A racing quadcopter lands on the ends of its arms. This part is the foot under one arm and also shields the arm's end. Datum: motor axis at ground level, x outward along the arm, in mm.

- Arm: from 8.5 to 13.5 above ground. Outline corners (x, y, radius): (-15, -5.9, 8), (-2.5, -13.6, 13), (11.8, -8, 9), (11.2, 4.2, 7), (19, 9.6, 0.8), (9.5, 13.2, 22), (-3.5, 12.4, 20), (-15, 5.9, 8). The arm continues inward, 11.8 wide. A 7.5 hole goes through it on the motor's axis.
- Four M3 x 10 motor screws on a 16 circle, at 45 degrees to x, also hold this part. They go in with medium thread lock. The motor stands on the arm, has 3.2 of thread, and its coils begin 5.2 above its face.
- Nothing may rise above the arm.
- Hard landing: 79 N on one foot, on gravel or concrete.
- 10,000 a year.

Landing on concrete calls for something soft and tough: TPU, injection moulded at 10,000 a year.

A band about 1.3 mm thick wraps the arm's end up to its top face, with 0.1 mm of play at the bottom. Below it the body narrows to a rounded skid of 3.6 mm radius under the motor's axis, so landing loads run up into the arm's end all round its 7.5 mm hole.

The screw heads bear in recesses, on seats 6.6 mm above the ground, out of reach of flat ground. Under each head lies 1.9 mm of TPU. The screw then enters the motor by 3.1 mm and ends 2.1 mm short of the coils. With the TPU crushed flat, a screw of exactly 10 mm would still end 0.2 mm short, but one at the top of its tolerance is 0.29 mm longer and would touch them. So the screws are tightened only until their heads bed into the TPU. As TPU creeps, it is the thread lock, not tension, that keeps them from turning.

A 4 mm deep core from above thins the skid's thick middle, which would otherwise sink as it cools. The walls have 1 degree of draft; the open end toward the arm leans 4 degrees, where the mould shuts on itself.

The model, in CadQuery:

```python
"""Guard A."""

import math
import cadquery as cq

PLATE_T = 2.5
ARM_T = 5
Z_BOTTOM = 6
Z_ARM = Z_BOTTOM + PLATE_T
Z_CLAMP = Z_ARM + ARM_T
M3_CLEAR = 3.2
DRAFT = 1
SHUT_OFF = 4  # the lean of a shoe's open end, where its mould shuts steel on steel
QUARTERS = [(1, -1), (-1, -1), (-1, 1), (1, 1)]  # the signs of x and y in the four quarters round the axis
ARM_NECK_W, ARM_NECK_X = 11.8, -15
ARM_HEAD = [(-2.5, -13.6, 13), (11.8, -8, 9), (11.2, 4.2, 7), (19, 9.6, 0.8), (9.5, 13.2, 22), (-3.5, 12.4, 20)]
MOTOR_SCREW_R, MOTOR_RELIEF = 16 / 2, 7.5  # standard 16 mm motor face
GUARD_WALL, GUARD_PLAY, GUARD_MOUTH_X = 1.4, 0.1, -13.4
GUARD_CONE_H, GUARD_SKID_R, GUARD_SEAT_Z, GUARD_RECESS, GUARD_CORE_DEPTH = 6.8, 3.6, 6.6, 6.8, 4
GUARD_ROUND, GUARD_LEDGE, GUARD_SKID_CROWN = 0.6, 1.1, (2.4, 15, 6)  # the crown: its flat's radius, its slope, their blend


def tan(degrees):
    return math.tan(math.radians(degrees))


def four(x, y):
    return [(i * x, j * y) for i, j in QUARTERS]


def grown(corners, by):
    """The same anticlockwise outline, larger all round."""
    out = []
    for before, (x, y, r), after in zip([corners[-1], *corners], corners, [*corners[1:], corners[0]]):
        a = cq.Vector(x - before[0], y - before[1]).normalized()
        b = cq.Vector(after[0] - x, after[1] - y).normalized()
        shift = cq.Vector(a.y + b.y, -a.x - b.x) * (by / (1 + a.dot(b)))
        out.append((x + shift.x, y + shift.y, r and r + math.copysign(1, a.cross(b).z) * by))
    return out


def outline(corners, plane="XY", offset=0):
    """A closed wire of straight edges and corner radii."""
    path = cq.Workplane(plane).workplane(offset=offset)
    for i, (x, y, r) in enumerate(corners):
        corner = cq.Vector(x, y)
        a = (cq.Vector(*corners[i - 1][:2]) - corner).normalized()
        b = (cq.Vector(*corners[(i + 1) % len(corners)][:2]) - corner).normalized()
        half = a.getAngle(b) / 2
        start = corner + a * (r / math.tan(half))
        path = path.lineTo(start.x, start.y) if i else path.moveTo(start.x, start.y)
        if r:
            middle = corner + (a + b).normalized() * (r / math.sin(half) - r)
            end = corner + b * (r / math.tan(half))
            path = path.threePointArc((middle.x, middle.y), (end.x, end.y))
    return path.close()


def drafted(upper, top, lower, bottom):
    """A solid with straight walls from one outline down to another."""
    wires = [outline(upper, offset=top).val(), outline(lower, offset=bottom).val()]
    return cq.Workplane(obj=cq.Solid.makeLoft(wires, True))


def shoe(corners, top, height, open_end, inward):
    """An anticlockwise outline, drafted downward from top. The corners at its open end lean further, along inward."""
    more = height * (tan(SHUT_OFF) - tan(DRAFT))
    sole = [
        (x + inward[0] * more, y + inward[1] * more, r) if corner in open_end else (x, y, r)
        for corner, (x, y, r) in zip(corners, grown(corners, -height * tan(DRAFT)))
    ]
    return drafted(corners, top, sole, top - height)


MOTOR_SCREWS = four(MOTOR_SCREW_R / math.sqrt(2), MOTOR_SCREW_R / math.sqrt(2))


def head_outline(by):
    """The arm's head and a stub of its neck, larger all round."""
    stub = ARM_NECK_X - 10
    return grown([(stub, -ARM_NECK_W / 2, 0), (ARM_NECK_X, -ARM_NECK_W / 2, 8), *ARM_HEAD, (ARM_NECK_X, ARM_NECK_W / 2, 8), (stub, ARM_NECK_W / 2, 0)], by)


def guard_body():
    """The guard before its pocket: a drafted band round the arm's head, a ledge, and a cone down to the rounded skid."""
    corners = head_outline(GUARD_PLAY + GUARD_WALL)
    mouth = [
        (GUARD_MOUTH_X, a[1] + (b[1] - a[1]) * (GUARD_MOUTH_X - a[0]) / (b[0] - a[0]), GUARD_WALL)
        for a, b in ((corners[1], corners[2]), (corners[-2], corners[-3]))
    ]
    rim = [mouth[0], *corners[2:-2], mouth[1]]
    shoulder = outline(grown(rim, -GUARD_LEDGE), offset=GUARD_CONE_H).val()
    edges = shoulder.Edges()
    skid = []
    for e in edges:
        points = [e.positionAt(t) for t in (0, 0.5, 1)]
        skid.append(cq.Edge.makeThreePointArc(*(cq.Vector(p.x, p.y).normalized() * GUARD_SKID_R for p in points)))
    faces = [
        cq.Face.makeFromWires(shoulder),
        cq.Face.makeFromWires(cq.Wire.assembleEdges(skid)),
        *(cq.Face.makeRuledSurface(e, s) for e, s in zip(edges, skid)),
    ]
    cone = cq.Workplane(obj=cq.Solid.makeSolid(cq.Shell.makeShell(faces)).fix())

    flat, slope, blend = GUARD_SKID_CROWN
    crown = outline(
        [(0, 0, 0), (flat, 0, blend), (flat + 30, 30 * tan(slope), 0), (0, Z_CLAMP, 0)], "XZ"
    ).revolve(360, (0, 0), (0, 1))

    band = shoe(rim, Z_CLAMP, Z_CLAMP - GUARD_CONE_H, mouth, (1, 0)).faces("<Z").edges().fillet(GUARD_ROUND)
    return cone.intersect(crown).union(band)


def guard_pocket():
    pocket = drafted(head_outline(GUARD_PLAY + ARM_T * tan(DRAFT)), Z_CLAMP, head_outline(GUARD_PLAY), Z_ARM)
    # the core, as wide at its mouth as the arm's hole above it
    core = cq.Solid.makeCone(
        MOTOR_RELIEF / 2 - 2.2, MOTOR_RELIEF / 2, GUARD_CORE_DEPTH, pnt=cq.Vector(0, 0, Z_ARM - GUARD_CORE_DEPTH)
    )
    return pocket.union(cq.Workplane(obj=core))


def make_guard_a():
    screws = cq.Workplane("XY").pushPoints(MOTOR_SCREWS)
    recesses = screws.circle(GUARD_RECESS / 2).extrude(GUARD_SEAT_Z, taper=DRAFT)
    holes = cq.Workplane("XY").pushPoints(MOTOR_SCREWS).circle(M3_CLEAR / 2).extrude(Z_ARM)
    return guard_body().cut(guard_pocket()).cut(recesses).cut(holes)


result = make_guard_a()
```
